When a machine has no current, its setter shifts the hydraulic valve by pressing a small pin with a hand tool. This is that pin. It sits in a steel plug at the end of the solenoid; distances run outward from the plug's inner face, in mm.

- Plug: a 6 bore up to 9.5, then an 8 recess to the outer face at 17. The pin must go in from outside.
- Snap ring in the recess: wire 0.8, centred at 15.2, 7.2 inside. It is the pin's outer stop.
- O-ring on the pin: 3.5 x 1.5.
- Armature: at rest its face is 0.5 inside the plug's inner face. The pin must push it 3.2 further in.

Oil behind the pin reaches 160 bar in service. Setters work with 10 bar at most, plus 56 N from the valve's spring. The outer end gets coolant splashes, and the oil reaches 60 °C. Plan for 20,000 pins a year.

The pin has to seal, move 0.5 + 3.2 = 3.7 mm by hand, and stay in at 160 bar. Brass turns easily, slides well in the steel bore and does not rust at its open end.

The shank is 5.94 mm across and 17 mm long, so at rest it lies flush with both faces of the plug. At 10 bar the oil pushes back with 28 N; with the spring that makes 84 N plus seal friction, which a tool in the hand can give.

The O-ring's groove has a 3.6 mm floor and leaves 1.2 mm for the 1.5 mm cord, a 20% squeeze. It starts 5.2 mm from the inner end, so after 3.7 mm of travel it is still in the bore.

At 160 bar the thrust is 28.3 mm² x 16 MPa = 452 N, at most 44 MPa in the groove's core. A 7.9 mm head passes it to the snap ring through a 0.5 mm chamfer, which presses the wire outward into its groove. Pushed fully in, the head still clears the recess floor by 0.3 mm.

The model, in FreeCAD:

```python
"""Override pin. Goes in from outside, once the plug is welded to the solenoid's tube; the chamfer of its head hoops the snap ring in its groove."""

import FreeCAD as App
import Part
from FreeCAD import Vector

OVERRIDE_BORE = 6
HEAD_RECESS_D = 8
OVERRIDE_D, OVERRIDE_GROOVE_D, OVERRIDE_GROOVE_AT, RING_GROOVE_W = OVERRIDE_BORE - 0.06, 3.6, 5.2, 2
OVERRIDE_HEAD_D, OVERRIDE_HEAD_L, OVERRIDE_EDGE = HEAD_RECESS_D - 0.1, 1.7, 0.5
TUBE_PLUG_L = 17
SNAP_AT = TUBE_PLUG_L - 1.8


def section(*points):
    """Half section of a round piece about z, from (diameter, z) corners."""
    corners = [Vector(d / 2, 0, z) for d, z in points]
    return Part.Face(Part.makePolygon(corners + corners[:1]))


under = SNAP_AT - OVERRIDE_HEAD_L
pin = section(
    (0, 0),
    (OVERRIDE_D - 2 * OVERRIDE_EDGE, 0),
    (OVERRIDE_D, OVERRIDE_EDGE),
    (OVERRIDE_D, OVERRIDE_GROOVE_AT),
    (OVERRIDE_GROOVE_D, OVERRIDE_GROOVE_AT),
    (OVERRIDE_GROOVE_D, OVERRIDE_GROOVE_AT + RING_GROOVE_W),
    (OVERRIDE_D, OVERRIDE_GROOVE_AT + RING_GROOVE_W),
    (OVERRIDE_D, under),
    (OVERRIDE_HEAD_D, under),
    (OVERRIDE_HEAD_D, SNAP_AT - OVERRIDE_EDGE),
    (OVERRIDE_HEAD_D - 2 * OVERRIDE_EDGE, SNAP_AT),
    (OVERRIDE_D, SNAP_AT),
    (OVERRIDE_D, TUBE_PLUG_L - OVERRIDE_EDGE),
    (OVERRIDE_D - 2 * OVERRIDE_EDGE, TUBE_PLUG_L),
    (0, TUBE_PLUG_L),
).revolve(Vector(0, 0, 0), Vector(0, 0, 1), 360)

result = pin
Part.show(result)
```
